Upper body of a walking toy dog, which also carries the head. x forward, y left, z up from the floor, in mm.
- Belly shell meets it at z = 39, with a 1.2 high lip 0.93 inside the outline. Screws 2 × 8 rise from z = 37.8 at (13, ±9.4), through 1.4 thick lugs, and at (-29.7, ±13.6).
- Head bracket stands on z = 72: 2 mm screws at (18, ±5.6), 2 mm pegs at (24.2, ±7), a 3.5 × 7.5 wire socket at x = 27.9.
- Moving leg hubs pass the flanks: 7.4 × 4.4 at x = 22, z = 40.5 to 44.5; 6.6 round at (-21, 45.5).
- Rear rockers, outer face y = ±16.35, must stay on their pivots.
- Soft tail: 6.9 neck at (-32.2, 59.2), rising 47° rearward. Inside, its 13 wide flange curves at 9.2 radius about (-24.6, 49.8).
- Motor cradle tops out at z = 56.25.
- Gearbox has a hump over its middle gear: 9.6 radius about x = 13.9, z = 53.4, and 5 wide, astride y = 0.
- Collar is glued on round the neck: 15.2 radius, 4.4 high, its foot centred at (20.1, 58.7) and tilted 11° forward.
- Loads: 20 N down at x = -5; 70 N on the tail.
- 200,000 a year.

A closed skin with many bosses, at 200,000 a year, means injection moulded ABS. I split it at the belly's seam and stand all posts and ribs upright, so they draw with the core. The wall is 1.6 mm. Room for the gearbox's hump thins it to 0.9 mm in one spot, 5.8 mm wide, at the rear of the collar's seat. The seat of the tail's flange thins it to 1.1 mm at its sides.

Its edge thins to 0.85 mm to pass outside the belly's lip. Four 4 mm posts take the screws in 1.7 mm pilots. The front pair starts 1.4 mm higher, to clamp the lugs. The screws need pilots only up to z = 46.5, but above that the rear pair would be solid: 4.3 mm thick on a 1.6 mm wall, which would leave sink marks on the rump. So the rear pilots run on to z = 53, which leaves 1.5 mm of skin over them. Where these posts run into the flank, about 2.5 mm remains, and a faint mark may still show. Their core pins are slender, 14 mm long and 1.7 mm thick, so the mould takes them as inserts that can be changed.

The front openings are arches of 5.7 mm radius and the rear ones of 3.7 mm, which leaves 0.4 mm round the rear hubs. All run down to the seam, so the shell drops over hubs that are already in place.

A rib ends 0.05 mm above the motor cradle. It holds the cradle down and passes a push on the back into it. Two more ribs stand 0.2 mm outside the rockers and keep them on. The play on its pivot lets a rocker's top lean out 0.3 mm, more than that gap, so a rib with a square foot could catch on it as the shell comes down. The rear arches clear away all below z = 49.1, so the ribs have their lead-in there and not at the pivots' height. It is at least 0.6 mm deep, and 0.6 to 0.9 mm of full rib stands beside the rockers' tops as they swing. The tail's hole is 6.6 mm, tight on its soft neck, with a curved seat inside for a flange.

The model, in CadQuery:

```python
"""Back shell."""

import math
import cadquery as cq

DRAFT = 0.7  # degrees, on posts, ribs and bores
LEAN = 0.02  # slope with which every skin leaves its seam
RIM = 0.85
LIP = 1.2
PILOT = 1.7
PILOT_L = 7.5
RUMP_PILOT_TOP = 53  # the rear pilots run on past their screws, to core the posts under the visible rump
SCREW_HOLE = 2.3
POST_D = 4
SEAM = 39
TORSO_WALL = 1.6
RUMP_X, CHEST_X, RUMP_BACK, CHEST_FRONT = -21.5, 16, 15, 19.5
FLANK, WAIST, RUMP_UP, CHEST_UP, BELLY_DOWN = 21, 2.5, 22, 20, 16
RUMP_FULL, CHEST_FULL, BELLY_FULL = 2.9, 3.7, 2.3  # 2 is an ellipse, more is squarer
SHOULDERS = ((18, 0, SEAM), ((16, 18.7), 17.2, (10, 31)), 2, 3)  # centre, radii, fullness
COLLAR_AT, COLLAR_TILT, COLLAR_R, COLLAR_TOP_R, COLLAR_H = (20.1, 0, 58.7), 11, 15.4, 12.5, 4.4
COLLAR_WALL, YOKE_WALL = 1.4, 1.7  # measured square to the collar's axis
NECK_X, NECK_R, DECK = 21, 11.7, 72
SHOULDER_ARCH, SHOULDER_ARCH_Z, HIP_ARCH = 5.7, 44.5, 3.7
TAIL_ROOT = (-32.2, 59.2)
TAIL_BEND = (-42.8, 70.5)
MOUND_R, MOUND_X, MOUND_Z, MOUND_FOOT = 4.3, -26.2, 49, (9.4, 6.9)
TAIL_NECK_D, TAIL_NECK, RECESS_X, RECESS_Z, RECESS_FOOT = 6.6, 1.2, -25.6, 48, (8.4, 3.7)
TAIL_SEAT_AT = (-24.6, 49.8)
TAIL_SEAT_R = 9.2
FLANGE_W = 13
BAY_SCREW, RUMP_SCREW = (13, 9.4), (-29.7, 13.6)
MODULE = 0.5
PINION_TEETH = 8
WHEEL_TEETH = 32
CENTRES = MODULE * (PINION_TEETH + WHEEL_TEETH) / 2
CRANK_X, AXIS_Z, FOLD = 22, 47.5, 36
MIDDLE_AT = (CRANK_X - CENTRES * math.cos(math.radians(FOLD)), AXIS_Z + CENTRES * math.sin(math.radians(FOLD)))
MOTOR_FLATS = 15
CHAMBER_R = 8.7
BOX_WALL = 0.9
HUMP_HALF = 1.6
CRADLE_WALL = 1.1
SADDLE_X = -15
LUG_T = 1.4
HIP_AT = (-21, 45.5)
CARRIER_Y = (14.15, 16.35)
KEEPER_PLAY = 0.25
KEEPER_LEAD = 0.8
HEAD_X = 24.2
BRACKET_SCREW = (-6.2, 5.6)
BRACKET_PEG_Y = 7
BRACKET_PEG_D = 2
PITCH = 1.5
SOCKET_T = 3.5
NECK_WAYS = 4
NECK_SOCKET_X = 3.7
NECK_SOCKET_PLAY = 0.4
SIDES = -1, 1
sin, cos, tan = [lambda a, f=f: f(math.radians(a)) for f in (math.sin, math.cos, math.tan)]
both = lambda x, y: [(x, y), (x, -y)]
COLLAR = cq.Plane(COLLAR_AT, (cos(COLLAR_TILT), 0, -sin(COLLAR_TILT)), (sin(COLLAR_TILT), 0, cos(COLLAR_TILT)))
TAIL = cq.Plane(
    (TAIL_ROOT[0], 0, TAIL_ROOT[1]),
    (TAIL_BEND[1] - TAIL_ROOT[1], 0, TAIL_ROOT[0] - TAIL_BEND[0]),
    (TAIL_BEND[0] - TAIL_ROOT[0], 0, TAIL_BEND[1] - TAIL_ROOT[1]),
)


def post(at, d, z0, z1, draft=DRAFT):
    """A round boss or bore: d at z0, narrowing toward z1 (widening, if draft is negative)."""
    length = z1 - z0
    return cq.Solid.makeCone(d / 2, d / 2 - length * tan(draft), length, cq.Vector(*at, z0))


def rib(x, y0, y1, z0, z1):
    """A drafted blade, 1 thick at z0 and widening toward z1."""
    height = z1 - z0
    grow = 2 * height * tan(DRAFT)
    top = cq.Plane((x, (y0 + y1) / 2, z1), (1, 0, 0), (0, 0, -1))
    return cq.Workplane(top).rect(1 + grow, abs(y1 - y0) + grow).extrude(height, taper=DRAFT)


def socket_width(ways):
    return PITCH * (ways + 1)


def egg(p, centre, radii, plan=2, side=2):
    """Distance of p outside an egg; a radius may be a pair (toward minus, toward plus)."""
    sizes = [r[q > o] if isinstance(r, tuple) else r for q, o, r in zip(p, centre, radii)]
    u, v, w = [abs(q - o) / r + 1e-9 for q, o, r in zip(p, centre, sizes)]
    flat = (u ** plan + v ** plan) ** (1 / plan)
    size = (flat ** side + w ** side) ** (1 / side)
    share = (flat / size) ** (side - 1)
    return (size - 1) / math.hypot(share * (u / flat) ** (plan - 1) / sizes[0], share * (v / flat) ** (plan - 1) / sizes[1], (w / size) ** (side - 1) / sizes[2])


def blend(a, b, width):
    """Two forms run together with a fillet."""
    return min(a, b) - (max(width - abs(a - b), 0) / width) ** 3 * width / 6


def torso_form(p):
    x = min(max(p[0], RUMP_X), CHEST_X)
    turn = 180 * (x - RUMP_X) / (CHEST_X - RUMP_X)
    mix = lambda rump, chest: rump + (chest - rump) * sin(turn / 2) ** 2
    radii = ((RUMP_BACK, CHEST_FRONT), FLANK - WAIST * sin(turn) ** 2, (BELLY_DOWN, mix(RUMP_UP, CHEST_UP)))
    full = mix(RUMP_FULL, CHEST_FULL)
    return blend(egg(p, (x, 0, SEAM), radii, full, full if p[2] > SEAM else BELLY_FULL), egg(p, *SHOULDERS), 6)


def ring(form, plane, reach, rise, spokes, inset=0, past=0):
    """Where rays from the middle of the seam, rising by that angle, meet the form; inset goes inside it."""
    o, ex, ey, ez = [v.toTuple() for v in (plane.origin, plane.xDir, plane.yDir, plane.zDir)]
    points = []
    for k in range(spokes):
        a, b, c = reach[0] * cos(rise) * sin(360 * k / spokes), -reach[1] * cos(rise) * cos(360 * k / spokes), (reach[2] + past) * sin(rise)
        near, far = 0.1, 2.1
        for _ in range(22):
            t = (near + far) / 2
            high = c * t - past
            inside = form([o[i] + (a * ex[i] + b * ey[i]) * t + max(high, 0) * ez[i] for i in range(3)]) + LEAN * high + inset < 0
            near, far = (t, far) if inside else (near, t)
        points.append((a * t, b * t, c * t - past))
    return points


def loop(points):
    return cq.Wire.assembleEdges([cq.Edge.makeSpline(points, periodic=True, parameters=list(range(len(points) + 1)))])


def dome(form, plane, reach, rings, spokes, inset=0, past=0):
    """The half of a form that stands on plane; it starts past the plane, if it is the room of a shell."""
    rows = [ring(form, plane, reach, 88.5 * k / rings, spokes, inset, past) for k in range(rings + 1)]
    crown = sum(p[2] for p in rows[-1]) / spokes
    rows[-1] = [(x, y, crown) for x, y, _ in rows[-1]]
    return cq.Solid.makeLoft([loop([plane.toWorldCoords(p) for p in row]) for row in rows])


def step(form, plane, reach, inset, z0, z1):
    """The outline at the seam as a low prism: a lip, or the rebate for one."""
    outline = loop([plane.toWorldCoords((x, y, z0)) for x, y, _ in ring(form, plane, reach, 0, 48, inset)])
    return cq.Solid.extrudeLinear(outline, [], plane.zDir * (z1 - z0))


BACK = (torso_form, cq.Plane((12, 0, SEAM), (0, -1, 0), (0, 0, 1)), (21, 32, 22))


def back_skin(depth=0, past=0):
    """Back, yoke and neck; depth runs from 0 (outside) to 1 (the room)."""
    cone_r, slope = COLLAR_R - COLLAR_WALL - YOKE_WALL * depth, (COLLAR_R - COLLAR_TOP_R) / COLLAR_H
    ledge = -1.4 * depth
    beyond = cq.Workplane(COLLAR).workplane(offset=ledge).box(300, 300, 150, centered=(True, True, False))
    yoke = cq.Solid.makeCone(cone_r - slope * ledge, cone_r - slope * 5, 5 - ledge, COLLAR.toWorldCoords((0, 0, ledge)), COLLAR.zDir)
    return (
        cq.Workplane(obj=dome(*BACK, *((18, 48) if depth else (22, 56)), TORSO_WALL * depth, past))
        .cut(beyond)
        .union(yoke)
        .union(neck(depth))
    )


def neck(depth):
    return post((NECK_X, 0), 2 * (NECK_R - TORSO_WALL * depth), 53, DECK - TORSO_WALL * depth, 0.6)


def arch(x, z, r):
    """Shoulder opening, in which the carrier's hub goes round, or the notch for a rear hub."""
    return (
        cq.Workplane("XZ")
        .workplane(offset=CARRIER_Y[0] + 1)
        .moveTo(x - r, z)
        .lineTo(x - r - 0.2, SEAM - 1)
        .lineTo(x + r + 0.2, SEAM - 1)
        .lineTo(x + r, z)
        .threePointArc((x, z + r), (x - r, z))
        .close()
        .extrude(45)
    )


def tail_mound():
    foot = cq.Workplane(origin=(MOUND_X, 0, MOUND_Z)).ellipse(*MOUND_FOOT)
    top = cq.Workplane(TAIL).circle(MOUND_R)
    return cq.Solid.makeLoft([foot.val(), top.val()], True)


def tail_hole():
    return cq.Workplane(TAIL).circle(TAIL_NECK_D / 2).extrude(-TAIL_NECK)


def tail_recess():
    """Room for the tail's neck, open downward."""
    foot = cq.Workplane(origin=(RECESS_X, 0, RECESS_Z)).ellipse(*RECESS_FOOT)
    top = cq.Workplane(TAIL).workplane(offset=-TAIL_NECK).circle(TAIL_NECK_D / 2)
    return cq.Solid.makeLoft([foot.val(), top.val()], True)


def keeper(x, y0, y1, z0, z1):
    """A rib whose edge at y0 keeps a moving piece in its lane; it has a lead-in at z0."""
    return rib(x, y0, y1, z0, z1).edges(cq.selectors.NearestToPointSelector((x, y0, z0))).chamfer(KEEPER_LEAD)


BRACKET_SCREWS = both(HEAD_X + BRACKET_SCREW[0], BRACKET_SCREW[1])
CRADLE_TOP = AXIS_Z + MOTOR_FLATS / 2 + 0.15 + CRADLE_WALL

inside = [
    *[post(at, POST_D, SEAM + LUG_T, 64, -DRAFT) for at in both(*BAY_SCREW)],
    *[post(at, POST_D, SEAM, 58, -DRAFT) for at in both(*RUMP_SCREW)],
    rib(SADDLE_X, -5.5, 5.5, CRADLE_TOP + 0.05, 62),  # holds the motor's cradle down
    # these keep the rockers' tops on their stubs; the rear arches only trim their feet
    *[keeper(HIP_AT[0] - 0.6, side * (CARRIER_Y[1] + KEEPER_PLAY), side * 22, HIP_AT[1] + HIP_ARCH - 0.2, 58) for side in SIDES],
]

# The room inside the shell, less the bosses and ribs that stand in it
room = back_skin(1, 1).union(step(*BACK, RIM, -2, LIP + 0.2))
for fitting in inside:
    room = room.cut(fitting)

shell = back_skin().union(tail_mound()).cut(room)

for opening in (arch(CRANK_X, SHOULDER_ARCH_Z, SHOULDER_ARCH), arch(*HIP_AT, HIP_ARCH)):
    shell = shell.cut(opening).cut(opening.mirror("XZ"))

shell = shell.cut(tail_recess()).cut(tail_hole())

# seat of the tail's flange
seat_w = FLANGE_W + 0.4
shell = shell.cut(cq.Workplane("XZ", origin=(TAIL_SEAT_AT[0], seat_w / 2, TAIL_SEAT_AT[1])).circle(TAIL_SEAT_R).extrude(seat_w))

# room for the middle gear
gear_half = HUMP_HALF + 1.3
shell = shell.cut(cq.Workplane("XZ", origin=(MIDDLE_AT[0], gear_half, MIDDLE_AT[1])).circle(CHAMBER_R + BOX_WALL + 0.25).extrude(2 * gear_half))

# For the bracket's screws and pegs, and for the neck's socket
deck = cq.Workplane(origin=(0, 0, DECK))
deck_cut = -(TORSO_WALL + 0.5)
shell = (
    shell.cut(deck.pushPoints(BRACKET_SCREWS).circle(SCREW_HOLE / 2).extrude(deck_cut))
    .cut(cq.Workplane(origin=(0, 0, DECK)).pushPoints(both(HEAD_X, BRACKET_PEG_Y)).circle((BRACKET_PEG_D + 0.15) / 2).extrude(deck_cut))
    .cut(
        cq.Workplane(origin=(HEAD_X + NECK_SOCKET_X, 0, DECK))
        .rect(SOCKET_T + NECK_SOCKET_PLAY, socket_width(NECK_WAYS) + NECK_SOCKET_PLAY)
        .extrude(deck_cut)
    )
)

for at in both(*BAY_SCREW):
    shell = shell.cut(post(at, PILOT, SEAM + LUG_T, SEAM + PILOT_L))
for at in both(*RUMP_SCREW):
    shell = shell.cut(post(at, PILOT, SEAM, RUMP_PILOT_TOP))

result = shell
```
